In the wire feeder of a metal printer, this guide brings steel wire of 0.8 to 1.2 mm from a hose fitting down to the pinch between a driven wheel and an idler, and back up when the wire is withdrawn. Heights are above the pinch, on the wire's line: a 3.1 mm hole runs through the housing's roof from 21 to 33, and the fitting, with a 2.5 mm bore, ends above it at 35 in an M5 port. The wheel is 24 mm across with its centre 12 mm to the left, the idler 16 mm with its centre 8 mm to the right, and the idler's lever stands 3 mm to the right of the wire between heights 8.5 and 18; the feeder runs dry, and 80 guides are made a year.

A wire that wanders misses the wheel's groove, so the guide should end as near the pinch as the wheel allows. I let it end 9 mm above, where its edge clears the wheel by 1.8 mm. At 6 mm only 0.1 mm would be left. The short gap also helps when the wire is pushed back up, since little of it is free to buckle.

The guide is a plain tube 25 mm long and 3 mm across, which slips into the 3.1 mm hole and passes the lever with 1.5 mm to spare. A ring of epoxy near the top of the hole holds it at its height; loose, it would drop 3.2 mm, onto the wheel. Its 2 mm bore leaves 0.4 mm all round the thickest wire and a wall of 0.5 mm.

The upper end reaches height 34, 1 mm under the fitting. There the bore opens to the full 3 mm, wider than the fitting's 2.5 mm, so a wire coming down meets no ledge. Brass turns and drills cleanly at this thin wall, and steel wire slides well on it.

The model, in build123d:

```python
"""Short inlet guide. z = 0 is its lower end, 9 above the pinch; z points up."""

from build123d import *

LEAD_IN = 0.5
HEAD_TOP = 168
SMALL_PORT = 5
NECK_H = 98
COLLAR_FLOOR = 14
FEED_Z = (198, 241)
OUTLET_D = 3
OUTLET_BORE = 2
INLET_GAP = 9
INLET_L = [HEAD_TOP + NECK_H + COLLAR_FLOOR - SMALL_PORT - z - INLET_GAP for z in FEED_Z]
CUT = Mode.SUBTRACT


def profile(points, r=0):
    with BuildSketch() as sketch:
        area = sum(a[0] * b[1] - a[1] * b[0] for a, b in zip(points, points[1:] + points[:1]))
        Polygon(*(points if area > 0 else points[::-1]), align=None)
        if r:
            fillet(sketch.vertices(), r)
    return sketch.sketch


def turned(points, mode=Mode.ADD):
    """A profile of (radius, z) revolved about z."""
    revolve(Plane.XZ * profile(points), Axis.Z, mode=mode)


def lead_in_cone(d, z, way=1):
    """Chamfers the mouth of a bore that opens upward (way = 1) or downward (way = -1)."""
    turned([(0, z), (d / 2 + LEAD_IN, z), (d / 2, z - way * LEAD_IN), (0, z - way * LEAD_IN)], CUT)


def sleeve(d, bore, length):
    with BuildPart() as piece:
        turned([(bore / 2, 0), (d / 2, 0), (d / 2, length), (bore / 2, length)])
    return piece.part


length = INLET_L[1]

with BuildPart() as piece:
    add(sleeve(OUTLET_D, OUTLET_BORE, length))
    lead_in_cone(OUTLET_BORE, length)

result = piece.part
```
